We need the fixed axle for a conveyor's drive roller. The roller turns on it on two 6900 bearings with 10 mm bores, whose middles are 70 mm from the axle's middle.

The axle stands between two steel cheeks, 2 mm thick and 152 mm apart inside. Each has a slot 6.6 mm wide, along which the axle is shifted up to 8 mm either way to tighten a toothed belt; then it must hold its place. Spacers and inner rings fill the length between the cheeks: 3, 6, 134, 6 and 3 mm.

The two belts together pull across the axle with about 100 N, an estimate, and nearly all of it may fall on one bearing. The conveyor is wiped down with wet cloths, and the roller must come off for service. Yearly need: 800.

The axle doesn't turn, so a plain rod will do: 152 mm long, the same as the cheeks' spacing and as the stack of rings and spacers. Screws in both ends pull the cheeks against it. That sets the frame's width, and friction at the ends holds the axle where it was shifted. The slots are narrower than the rod, so its end faces always bear.

It is ground to 9.98 mm, so the bearings slide on by hand and come off again. Each end is tapped M6, 16 mm deep. An M6 x 16 screw with a 1.6 mm washer passes the 2 mm cheek and has 12.4 mm of thread in the axle.

The weakest section is at the cheek, where the thread leaves a 10 mm rod with a 6 mm hole. With 100 N on one bearing 6 mm away, the stress is 600 / 85 = 7 MPa.

Stainless 303 bar is sawn, faced and tapped. It cuts easily and needs no coating, which would spoil the bearing fit.

CAD program (build123d, mm):

```python
"""Roller axle."""

from build123d import *

SIDES = (-1, 1)  # the axle's two ends, along z
SLIP = 0.02
CONV_W = 156
CONV_T = 2
CONV_IN = CONV_W / 2 - CONV_T
AXLE_D = 10
AXLE_HOLE = 16


def level(z):
    return Plane.XY.offset(z)


def outline(plane, points):
    """A closed outline through (u, v), or (u, v, corner radius)."""
    with BuildSketch(plane) as sketch:
        Polygon(*[p[:2] for p in points], align=None)
        for p in points:
            if len(p) > 2:
                fillet(sketch.vertices().sort_by_distance((*p[:2], 0))[0], p[2])
    return sketch.sketch


def circles(plane, spots, d):
    with BuildSketch(plane) as sketch:
        with Locations(*spots):
            Circle(d / 2)
    return sketch.sketch


def cut(sketch, depth):
    """Cuts into the face that the sketch lies on."""
    extrude(sketch, amount=-depth, mode=Mode.SUBTRACT)


def drill(plane, spots, d, depth):
    cut(circles(plane, spots, d), depth)


def turn(z, *steps, lead=0, mode=Mode.ADD):
    """Revolves (diameter, length) steps upward from z, with a lead-in chamfer at both ends."""
    points = [(0, z)]
    for d, length in steps:
        points += [(d / 2, z), (d / 2, z + length)][points[-1] == (d / 2, z):]
        z += length
    if lead:
        (r0, z0), (r1, z1) = points[1], points[-1]
        points = [points[0], (r0 - lead, z0), (r0, z0 + lead), *points[2:-1], (r1, z1 - lead), (r1 - lead, z1)]
    revolve(outline(Plane.XZ, [*points, (0, z)]), Axis.Z, mode=mode)


with BuildPart() as part:
    turn(-CONV_IN, (AXLE_D - SLIP, 2 * CONV_IN), lead=0.5)
    for s in SIDES:
        drill(level(s * CONV_IN), [(0, 0)], 6, s * AXLE_HOLE)

result = part.part
```
